The wheel axle of a small swivelling drive head must be closed in from below, so that it stays in place when the robot is lifted and hair finds few ways in. With the spindle's axis and the axle's height as datum, the floor is 10 mm down, with tile edges 1 mm high; the 2 mm axle is 29.2 mm long and has hubs ending at x ±10.8, wheels 16.5 mm across from x 5.6 outward and tyres 20.6 mm across at x 6.6 to 10.1 on both sides, and a gear of 7 mm radius at x 2.7 to 5.2. The upper half is a shell of 16 mm outer radius with 1.2 mm walls, and its two 4.8 mm bosses at y ±10.2 reach 1 mm below the axle with 1.8 mm pilot holes for 2.3 x 6 tapping screws, whose heads are 4.4 mm across; the well round both is 33.8 mm wide, the tyres pull with up to 0.8 N, and a year's need is 200,000.

The weight presses the axle up, away from this piece, so it carries only the tyres' pull and, when lifted, the axle. It still forms the lower half of both bearings, so it is moulded in acetal, which slides well on steel.

The bowl's underside lies 7.7 mm below the axle, with a 1.2 mm floor. The gear reaches 0.5 mm into that floor, so a local blister gives it 0.3 mm of room. The blister is the lowest point and stays 1.7 mm above the ground, clear of tile edges.

Two windows, 5.45 x 17.7 mm, let the tyres through with a free radius of 11 mm at the floor's upper face. They are kept that small to hold back hair.

Two pillars have 5 mm sockets, which centre the cap on the upper half's bosses, and pockets below that sink the screw heads.

The model, in CadQuery:

```python
"""Turret cap. The origin is on the spindle's axis at ground level; the axle lies at z = 10."""

from math import radians, sqrt, tan
import cadquery as cq

WALL = 1.2
DRAFT = 0.75  # degrees
RUN_D = 2.15
SMALL_BOSS = 4.8
SMALL_CLEAR = 2.6
CROWN_MODULE = 0.6
SHIFT = 0.3
PINION_N = 10
TURRET_R = 16
TURRET_FOOT = 2.3
TYRE_D = 20
TYRE_W = 3.5
TYRE_X = 6.6
TYRE_ROOM = 11
AXLE_Z, AXLE_L = TYRE_D / 2, 29.2
HUB_IN = 5.6
HUB_OUT = 10.8
THRUST_GAP, END_GAP = 0.06, 0.2  # the mesh pushes crown and right wheel against the right wall, which so sets its depth
TURRET_SCREWS = [(0, 10.2), (0, -10.2)]
TURRET_SEAT_Z = AXLE_Z - 1


def lean(height):
    """How far a drafted wall leans over that height."""
    return abs(height) * tan(radians(DRAFT))


def pegs(places, d, z0, z1):
    """Drafted bosses or cores, d across at z0."""
    return cq.Workplane(origin=(0, 0, z0)).pushPoints(places).circle(d / 2).extrude(z1 - z0, taper=DRAFT)


def slab(length, width, radius, x, z0, z1):
    return (
        cq.Workplane(origin=(x, 0, z0))
        .rect(length, width)
        .extrude(z1 - z0)
        .edges("|Z")
        .fillet(radius)
    )


CROWN_OUT = 7
CROWN_TIP = CROWN_MODULE * (PINION_N / 2 - 0.85 + SHIFT)


def bearing_walls(root):
    """The two walls in which the axle runs, outside the wheels, from their root up to the axle."""
    places = [
        (side * (HUB_OUT + gap - lean(root - AXLE_Z) + WALL / 2), 0)
        for side, gap in ((1, THRUST_GAP), (-1, END_GAP))
    ]
    plan = cq.Workplane(origin=(0, 0, root))
    walls = plan.pushPoints(places).rect(WALL, 2 * TURRET_R).extrude(AXLE_Z - root, taper=DRAFT)
    room = cq.Workplane(origin=(0, 0, root)).circle(TURRET_R - WALL / 2).extrude(AXLE_Z - root)
    return walls.intersect(room)


CROWN_PIT_Z = AXLE_Z - CROWN_OUT - 0.3


def crown_pit(bottom, grow=0):
    """The blister in the cap's floor that the crown gear dips into."""
    return slab(
        HUB_IN - CROWN_TIP + 0.6 + 2 * grow, 6.6 + 2 * grow, 0.5 + grow,
        (HUB_IN + CROWN_TIP) / 2, bottom, floor,
    )


floor, r = TURRET_FOOT + WALL, TURRET_R - lean(AXLE_Z - TURRET_FOOT)

cap = (
    cq.Workplane("XZ")
    .polyline([
        (0, TURRET_FOOT), (r, TURRET_FOOT), (TURRET_R, AXLE_Z),
        (TURRET_R - WALL, AXLE_Z), (r - WALL, floor), (0, floor),
    ])
    .close()
    .revolve(360, (0, 0), (0, 1))
)
cap = cap.edges("<Z").fillet(2)
cap = cap.edges(cq.selectors.NearestToPointSelector((0, 0, floor))).fillet(0.8)

cap = cap.union(bearing_walls(floor))
axle_bore = cq.Workplane("YZ", origin=(0, 0, AXLE_Z)).circle(RUN_D / 2).extrude(AXLE_L / 2 - 1, both=True)
cap = cap.cut(axle_bore)

cap = cap.union(crown_pit(CROWN_PIT_Z - 1, grow=1)).cut(crown_pit(CROWN_PIT_Z))

# wheel windows
inner, outer = HUB_IN - 0.35, TYRE_X + TYRE_W + 0.6
length = 2 * sqrt(TYRE_ROOM ** 2 - (AXLE_Z - TURRET_FOOT - WALL) ** 2)
for side in (1, -1):
    cap = cap.cut(slab(outer - inner, length, 0.6, side * (inner + outer) / 2, CROWN_PIT_Z - 1, floor))

# screw bosses
cap = cap.union(pegs(TURRET_SCREWS, 7.2, floor, AXLE_Z))
cap = cap.cut(pegs(TURRET_SCREWS, 5, TURRET_FOOT, TURRET_SEAT_Z - WALL))
cap = (
    cap.faces(">Z")
    .workplane(origin=(0, 0, AXLE_Z))
    .pushPoints(TURRET_SCREWS)
    .cboreHole(SMALL_CLEAR, SMALL_BOSS + 0.2, AXLE_Z - TURRET_SEAT_Z, depth=AXLE_Z - TURRET_SEAT_Z + WALL)
)

result = cap
```
